Shoe and trouser leg must be kept out of the spring and stop beside the left ankle of a walking exoskeleton, on the inner face of an upright plate that reaches 78 mm behind the ankle axis, 92 ahead and at most 33 above it. A 12 mm thick link stands 0.75 mm off that plate, with a 60 mm eye on the axis, a 40 mm wide bar that leans from 25 degrees back to 15 forward, and a toe reaching ahead to a stop pin at 60 mm; a 12.5 mm spring runs rearward 44 mm below the axis, and M4 threaded posts, 14 mm high, stand at that level 66 behind and 80 ahead. The pivot in the eye has a 54 mm head, which ends 17.6 mm from the plate. The foot plate's bend begins 58.5 mm below the axis, the shoe is close by, and 100 a year are needed.

A closed box is impossible, because the link has to rise out of it and swing. So this is a shallow tray, open towards the plate, with a cut-out for the link: 31.5 mm in radius round the eye, which leaves 1.5 mm, and widening upward for the bar's lean. It goes through the floor too, because the pivot's head stands out 1.6 mm beyond that; the head has 4.5 mm of room all round.

The tray is 14 mm deep inside. The spring fits in that, and the link's toe, which ends 12.75 mm from the plate, passes with 1.25 mm to spare. With a 2 mm wall it stands only 16 mm towards the shoe, and its outer edges are rounded to 3 mm so that cloth slides over them.

Its outline follows the plate's and ends 56.5 mm below the axis, above the bend. The floor rests on the two posts and has 4.5 mm holes for their M4 screws.

At 100 a year of this hand a mould would not pay. Sintered PA12 needs no tool, and is tough enough for kicks.

CAD program (build123d, mm):

```python
"""Left ankle cover. The origin lies in the plate's inner face, 70 mm below the ankle axis; x runs rearward, y up, and the shoe is toward -z."""

import math
from build123d import *

def sin(degrees):
    return math.sin(math.radians(degrees))


def cos(degrees):
    return math.cos(math.radians(degrees))


def tan(degrees):
    return math.tan(math.radians(degrees))


ANKLE_POSE = 10
CLEAR = {3: 3.4, 4: 4.5, 5: 5.5, 6: 6.6, 8: 9, 10: 11, 16: 16.2}
ANKLE_H = 70
EAR_W = 130
EAR_X = 27
ANKLE_EYE_D = 60
LEVER = 60
HOOK_LEVER = 44
HOOK_DIP = 80
SPRING_X, SPRING_Z, SPRING_SPAN = HOOK_LEVER * cos(HOOK_DIP + ANKLE_POSE), ANKLE_H - HOOK_LEVER * sin(HOOK_DIP + ANKLE_POSE), 66
ANKLE_POST = 14
ANKLE_WALL = 2
Z = Vector(0, 0, 1)
UP = (Align.CENTER, Align.CENTER, Align.MIN)


def at_z(places, z):
    return [(x, y, z) for x, y in places]


def drill(places, way, d, depth, lead=0, point=False):
    """Holes that enter the part in hand at places and run along way; point leaves the drill's cone."""
    with Locations(*[Plane(origin=p, z_dir=way) for p in places]):
        Cylinder(d / 2, depth, align=UP, mode=Mode.SUBTRACT)
        if lead:
            Cone(d / 2 + lead, d / 2, lead, align=UP, mode=Mode.SUBTRACT)
        if point:
            with Locations((0, 0, depth)):
                Cone(d / 2, 0, d / 2 / tan(59), align=UP, mode=Mode.SUBTRACT)


def contour(*corners):
    """A face from corners (x, y) or (x, y, radius); a negative radius is a chamfer."""
    with BuildSketch() as face:
        with BuildLine():
            Polyline(*[c[:2] for c in corners], close=True)
        make_face()
        for x, y, size in (c for c in corners if len(c) == 3):
            corner = face.vertices().sort_by_distance((x, y, 0))[0]
            fillet(corner, size) if size > 0 else chamfer(corner, -size)
    return face.sketch


def symmetric(*half):
    """The corners of a whole outline from those of its half at +x."""
    return [*half, *[(-c[0], *c[1:]) for c in reversed(half)]]


ANKLE_POSTS = [(SPRING_X + x, SPRING_Z) for x in (-SPRING_SPAN, 80)]


def spring_pod(inset):
    """The outline round the ankle's pivot, stop and spring; here x is forward and y up."""
    rear, front, low, high = ANKLE_POSTS[0][0] - 12, EAR_X + EAR_W / 2, SPRING_Z - 12.5, ANKLE_H + 36
    with BuildSketch() as pod:
        add(contour((rear, low, 10), (front, low, 10), (front, SPRING_Z + 24, 20), (LEVER + 12, ANKLE_H + 16, 20), (-22, high, 28), (rear, SPRING_Z + 14, 20)))
        if inset:
            offset(amount=-inset)
    return pod.sketch


def make_ankle_cover():
    """The right ankle's cover, mirrored below for the left. It lies on the upright plate's inner face, and keeps shoe and trousers from the spring and the stop."""
    def pod(inset):
        with BuildPart() as body:
            extrude(spring_pod(inset), ANKLE_POST + ANKLE_WALL - inset, dir=-Z)
            fillet(body.edges().group_by(Axis.Z)[0], 3 - inset)
        return body.part

    room = ANKLE_EYE_D / 2 + 1.5
    with BuildPart() as cover:
        add(pod(0))
        add(pod(ANKLE_WALL), mode=Mode.SUBTRACT)
        with BuildSketch(Plane((0, ANKLE_H, 0))):  # the shank bar swings here
            Circle(room)
            add(contour(*symmetric((room - 2, 0), (room + 12, 2 * room))))
        extrude(amount=-ANKLE_POST - ANKLE_WALL, mode=Mode.SUBTRACT)
        drill(at_z(ANKLE_POSTS, -ANKLE_POST), -Z, CLEAR[4], ANKLE_WALL)
    return cover.part


with BuildPart() as cover:
    add(mirror(make_ankle_cover(), Plane.YZ, mode=Mode.PRIVATE))

result = cover.part
```
